- 2,000 a year, for the hard stop at the base of a heavy robot.
- Job: stand between a swinging steel lever and a cast buttress. It holds the drive's normal push and gives way in a runaway, to spare the castings.
- Datum: the buttress face and the flat floor in front of it.
- The lever's flank lands parallel to the buttress, 50 mm from it. The lever's pivot lies 130 mm to one side of the tube's middle and 26 mm behind the flank. The lever is 25 mm high and stands level with the floor.
- The floor has one M6 thread, 10 mm from the buttress. The niche is 70 mm wide.
- Normal load: 45 kN along the 50 mm, with no lasting set.
- Runaway: absorb about 4 kJ within 40 mm, and never push back with more than 150 kN, which is what the lever bears.
- A fitter must be able to replace it in minutes.

A solid block would hold 45 kN but would not fold. A rubber buffer would fold but yield every day. A short hollow section pressed endways does both, so I saw 50 mm lengths from 50 × 25 × 3 box section in S355. Its height matches the lever's.

The section has about 390 mm² of steel. The screw's 6.6 mm hole goes through both broad walls and leaves 350. At 45 kN that is 128 MPa, well under the yield of 355. With that hole alone, the walls would yield at 350 × 355 = 125 kN at the least. But 355 is the steel's minimum, and walls this short and thick harden before they fold. S355 has a tensile strength of 470 to 630, so the first fold could take up to 350 × 630 = 220 kN.

Without a second hole, the tube could thus push back with 70 kN more than the lever's 150. So one goes through both broad walls, 30 mm from the buttress, sized to the tensile strength on the steel's certificate: 15 mm up to 490 MPa, 22 mm up to 570 and 28 mm up to 630. That leaves 300, 258 or 222 mm², which gives way at about 300 × 490 = 258 × 570 = 147 kN or 222 × 630 = 140 kN at most, and carries the normal 45 kN at 203 MPa or less. The program draws the 22 mm hole, and CRUSH_STEEL picks the size for each lot of steel. Even the 28 mm hole ends 1 mm short of the screw's head.

Without the hole, folding by 35 mm at about 130 kN would take 4.5 kJ in steel of 470 MPa. The hole takes out some of the metal that folds. The worst case is the 22 mm hole in steel of 490, with 12% gone: 4.5 × 0.88 × 490 / 470 = 4.1 kJ. Both the force and the stroke are estimates, and a crush test must confirm them before release. It must also show that no later fold pushes back with more than 150 kN. The lever tilts by about 15 degrees on the way, so the edge far from its pivot folds by 42 mm and the near one by 28. The test must press a tube with each size of hole, with the same tilt.

One M6 × 35 screw holds the tube to the floor. It carries no stop load, because the tube's end stands against the buttress. It is tightened to 2 N m only, with medium threadlocker: an M6's usual 10 N m pulls with about 8 kN and would dish the hollow section's 3 mm wall. Zinc plating keeps rust from thinning the walls.

The part in CadQuery (millimetres):

```python
"""Crush tube. It stands against the buttress at x = 0 and on the floor at z = 0. It holds the drive's normal push, 45 kN, unharmed. In a runaway it folds, by an estimated 35 mm, and is then replaced."""

import cadquery as cq

CLEARANCE = {3: 3.4, 4: 4.5, 5: 5.5, 6: 6.6, 8: 9, 10: 11, 12: 13.5, 16: 17.5}
CRUSH_W = 50
CRUSH_H = 25
CRUSH_WALL = 3
CRUSH_LENGTH = 50
CRUSH_HOLES = {490: 15, 570: 22, 630: 28}  # the hole at which the tube folds first, by the highest tensile strength that it suits
CRUSH_STEEL = 570  # the lowest of these that covers the tensile strength on the lot's certificate

CRUSH_SCREW = cq.Workplane("XY").center(10, 0).circle(CLEARANCE[6] / 2).extrude(CRUSH_H)
FOLD_HOLE = cq.Workplane("XY").center(30, 0).circle(CRUSH_HOLES[CRUSH_STEEL] / 2).extrude(CRUSH_H)  # through both broad walls; sized to start the first fold under 150 kN


def centred(w, h, r):
    return (
        cq.Workplane("YZ", origin=(0, 0, CRUSH_H / 2))
        .rect(w, h)
        .extrude(CRUSH_LENGTH)
        .edges("|X")
        .fillet(r)
    )


tube = (
    centred(CRUSH_W, CRUSH_H, 2 * CRUSH_WALL)
    .cut(centred(CRUSH_W - 2 * CRUSH_WALL, CRUSH_H - 2 * CRUSH_WALL, CRUSH_WALL))
    .cut(CRUSH_SCREW)
    .cut(FOLD_HOLE)
)

result = tube
```
